A 16 kN linear actuator props the arm of a glass lifter, and a pair of these parts takes the eye at each of its ends. That makes four in a machine and 240 a year.

The eye is 25 mm wide, reaches up to 19 mm round its centre and turns on a 16 mm pin. The two parts of a pair stand with their middles 17 mm either side of the eye's middle. The pin is 42.4 mm long from its head to the groove of its clip, and the pair must fit between head and clip with little play. Each pair stands on a steel face, 26 mm from the pin's axis: one on a flat plate, the other on a square tube of 45 mm, whose corners have a radius of 6 mm.

The force doesn't stay in line with the part. On the plate it leans 11 to 60 degrees from the square to the mounting face, on the tube 75 to 79 degrees. Take half of the 16 kN on each part. They work outdoors.

At 79 degrees the force is almost parallel to the mounting face, so bending at the root decides the size, not the pin hole. Each lug takes 8 kN at 26 mm. With a root 36 mm wide and 8 mm thick, that gives 8,000 × 0.98 × 26 / 1,728 = 118 MPa, about a third of what S355 yields at.

On the tube this holds only if the outside weld fills the corner. The tube's flat ends 16.5 mm from the middle, while a lug reaches from 13 to 21 mm, so the gap under it grows to 2 mm. With only the 3.5 mm on the flat to carry the load, the stress would be 118 × 8 / 3.5 = 270 MPa. The welder fills the gap first, then lays the fillet.

The thickness also follows from the pin: two lugs of 8 mm at 17 mm from the middle measure 42 mm over their outer faces, 0.4 mm less than the pin has up to its clip's groove. They leave 26 mm between them, half a millimetre of play on each side of the eye.

The sides run straight up from the root into an 18 mm radius round the pin, which leaves 10 mm of steel all round the hole. Beside the hole the stress is 8,000 / (20 × 8) = 50 MPa.

The outline is laser-cut. The 16 mm holes of a pair are reamed in line after welding. The model shows them reamed; the laser cuts them at 15.5 mm.

The model, in build123d:

```python
"""Eye lug. One of a pair that takes an actuator's eye; its pin lies at the origin."""

import math
from build123d import *

EYE_R = 18
EYE_PIN = 16
LUG_T = 8
LUG_H = 26


def polar(radius, degrees, centre=(0, 0)):
    return centre[0] + radius * math.cos(math.radians(degrees)), centre[1] + radius * math.sin(math.radians(degrees))


def heading(a, b):
    return math.degrees(math.atan2(b[1] - a[1], b[0] - a[0]))


def tangent(a, b):
    """The heading of the tangent from circle a to circle b, each (x, y, r); r is negative where the path turns right."""
    return heading(a, b) - math.degrees(math.asin((b[2] - a[2]) / math.dist(a[:2], b[:2])))


def wrap_edges(circles):
    circles = [(*c, 0)[:3] for c in circles]
    ways = [tangent(a, b) for a, b in zip(circles, circles[1:] + circles[:1])]
    edges = []
    for k, (c, after) in enumerate(zip(circles, circles[1:] + circles[:1])):
        way_in, way_out = ways[k - 1], ways[k]
        sweep = (way_out - way_in) % 360 if c[2] > 0 else -((way_in - way_out) % 360)
        if c[2]:
            edges.append(Edge.make_three_point_arc(*(polar(c[2], way_in + sweep * part - 90, c) for part in (0, 0.5, 1))))
        edges.append(Edge.make_line(polar(c[2], way_out - 90, c), polar(after[2], way_out - 90, after)))
    return edges


def wrap(*circles):
    """The face inside a band laid anticlockwise round points (x, y) and circles (x, y, r)."""
    return Face(Wire(wrap_edges(circles)))


def holes(d, *centres):
    """Cuts round holes in the open sketch."""
    with Locations(*centres):
        Circle(d / 2, mode=Mode.SUBTRACT)


with BuildPart() as lug:
    with BuildSketch():
        add(wrap((-18, -LUG_H), (18, -LUG_H), (0, 0, EYE_R)))
        holes(EYE_PIN, (0, 0))
    extrude(amount=LUG_T / 2, both=True)

result = lug.part
```
